- Sets the axial play of two thrust bearings under a gearbox cover, to about 0.05 mm.
- Datum: the housing's rim face, on the bore's axis.
- Housing: 100 mm bore; the flat rim reaches 126 mm diameter.
- Cover: 99.95 mm spigot through the shim; its flat underside reaches 124 mm diameter.
- Six M6 screws on a 113 mm circle, the first 15° from the x axis. One 6 mm dowel on the same circle, at 90°.
- The gap between rim and cover is measured on each gearbox with the cover resting on the bearings, and averages 0.95 mm.
- Clamped with 90 kN in all. Grease inside.
- 300 a year.

Every gearbox has its own gap, so thickness is the one size that matters. I cut a flat ring from DC01 sheet by laser and grind it to the measured gap plus 0.05 mm for the play, 1 mm on average. A single ground ring does this without a stack of foils.

The outside is 123 mm, just inside the cover's flat face, so no edge sticks out. The bore is 100.5 mm and leaves the cover's spigot to locate in the housing alone. All seven holes are 6.6 mm. They clear the screws and the dowel, so the shim never takes part in positioning the cover.

The ring keeps about 3,700 mm² after the holes. At 90 kN that is 24 N/mm², too little to change the thickness set by grinding.

CAD program (build123d, mm):

```python
"""Cover shim."""

from build123d import *

M6_CLEAR = 6.6
RIM_BORE = 100
COVER_PCD = 113
COVER_SCREWS = 6
COVER_TURN = 15
COVER_SHIM_D, COVER_SHIM_T, SHIM_PLAY = 123, 1, 0.5
COVER_SHIM = COVER_SHIM_D, RIM_BORE + SHIM_PLAY, COVER_SHIM_T, COVER_PCD, COVER_SCREWS, M6_CLEAR
DOWEL_PLACE = Pos(Y=COVER_PCD / 2)


def bolted_ring(outside, bore, thickness, circle, count, hole):
    with BuildPart() as ring:
        with BuildSketch():
            Circle(outside / 2)
            Circle(bore / 2, mode=Mode.SUBTRACT)
            with PolarLocations(circle / 2, count):
                Circle(hole / 2, mode=Mode.SUBTRACT)
        extrude(amount=thickness)
    return ring.part


with BuildPart() as shim:
    add(bolted_ring(*COVER_SHIM), rotation=(0, 0, COVER_TURN))
    with Locations(DOWEL_PLACE):
        Hole(M6_CLEAR / 2)

result = shim.part
```
